Move 450 m³/h of filtered air through a cabinet fan, against roughly 70 Pa.

The impeller sits on the rotor of an external-rotor motor that turns at about 2,550 rpm, anticlockwise seen from the inlet. With the rotor's end face as datum:
- The rotor is 92 mm across and needs air round it.
- Four M4 threads lie on a 58 mm circle, at 45° to the axes. A recess in the centre is 16 mm across and 3 mm deep.
- The duct is about 250 mm across from 24 mm behind the face to the face itself. Keep 1.5 to 3 mm at the tips.
- A metal screen stands 12.5 mm in front of the face.

Duty is continuous, in air up to 50 °C beside a warm motor. Balance is corrected on the rotor, to G6.3. We build 10,000 a year.

Tip speed is π × 0.245 × 2,550 / 60 = 33 m/s beside a warm motor, so the part is moulded in glass-filled PA6, V0 grade, for stiffness when hot.

Seven vanes run from a 98 mm hub to 245 mm. Each spans 44°, 308° in all, which leaves 7° between neighbours. The mould can therefore open straight along the axis, with its parting line climbing each vane. The vanes rise 18 mm and thin from 3 mm at the root to 2 mm at the tip.

The hub covers only the front 23.5 mm of the rotor, and the rest lies bare in the airstream. A ring of 15.8 mm centres it in the rotor's recess.

Fourteen pockets on the hub's face take balancing putty, so nothing has to be drilled away. They are 3 mm high and stay clear of the screen. A central sprue fills all vanes alike. Its stub narrows from 4 mm at the hub to 3.9 mm at the top, because one that widened to 4.1 mm would catch as the mould opens.

The model, in CadQuery:

```python
"""Impeller. z = 0 is the hub's open rim, 23.5 mm behind the rotor's end face; the inlet lies toward +Z."""

from math import radians, tan
import cadquery as cq

draft, slight = 1, 0.5  # slight: on the hub's outside
clear_m4 = 4.5
motor_d = 92
motor_pcd = 58
register_d = 16
hub_d, hub_h, hub_t = 98, 26, 2.5  # the rest of the rotor lies bare in the air
impeller_d, vanes, vane_span, vane_root_t, vane_tip_t = 245, 7, 44, 3, 2
vane_rise = (1.5, 8, 13, 17, 19.5)  # from the trailing to the leading edge; about 28 W at 2550 rpm
pockets, pocket_r, pocket_wall, pocket_h = 14, (37, 46), 1.2, 3  # for balancing putty


def slope(angle):
    return tan(radians(angle))


def peg(d, z0, z1, taper):
    """A round boss or core, d across at z0 and drafted toward z1."""
    h = z1 - z0
    return cq.Workplane(obj=cq.Solid.makeCone(d / 2, d / 2 - h * slope(taper), h, cq.Vector(0, 0, z0)))


def vane_sections(outline):
    """Radial sections of one vane, from its trailing to its leading edge; outline(z) gives the (r, z) points at that rise."""
    step = vane_span / (len(vane_rise) - 1)
    return [
        cq.Wire.makePolygon([cq.Vector(r, 0, h) for r, h in outline(z)], close=True).rotate(
            cq.Vector(0, 0, 0), cq.Vector(0, 0, 1), k * step
        )
        for k, z in enumerate(vane_rise)
    ]


root, tip, taper, roof = hub_d / 2 - 1.5, impeller_d / 2, (vane_root_t - vane_tip_t) / 2, hub_h - hub_t


def outline(z):  # under each vane a heel drafts the hub the other way
    heel = [(hub_d / 2 + 0.2 + h * slope(0.7), h) for h in (0.5, z)]
    return [(root, 0.5), *heel, (tip, z + taper), (tip, z + taper + vane_tip_t), (root, z + vane_root_t)]


vane = cq.Workplane(obj=cq.Solid.makeLoft(vane_sections(outline)))

p = peg(hub_d, 0, hub_h, slight).faces(">Z").edges().fillet(hub_t)
for k in range(vanes):
    p = p.union(vane.rotate((0, 0, 0), (0, 0, 1), k * 360 / vanes))
p = p.cut(peg(motor_d + 1.6, 0, roof, draft))

# Register that centres the hub on the rotor
p = p.union(
    cq.Workplane("XY", origin=(0, 0, roof))
    .circle(register_d / 2 - 0.1)
    .circle(register_d / 2 - 1.6)
    .extrude(-hub_t)
)

# Pockets, in which it is balanced on its rotor
inner, outer = pocket_r
top = cq.Workplane("XY", origin=(0, 0, hub_h))
walls = (
    top.circle(outer).circle(outer - pocket_wall).extrude(pocket_h)
    .union(top.circle(inner + pocket_wall).circle(inner).extrude(pocket_h))
    .union(
        top.polarArray((inner + outer) / 2, 0, 360, pockets)
        .rect(outer - inner - pocket_wall, pocket_wall)
        .extrude(pocket_h)
    )
)
p = p.union(walls)
p = p.union(peg(4, hub_h, hub_h + pocket_h, draft))  # stub of the sprue, narrower at the top to leave the mould
p = p.cut(top.polarArray(motor_pcd / 2, 45, 360, 4).circle(clear_m4 / 2).extrude(-hub_t))

result = p
```
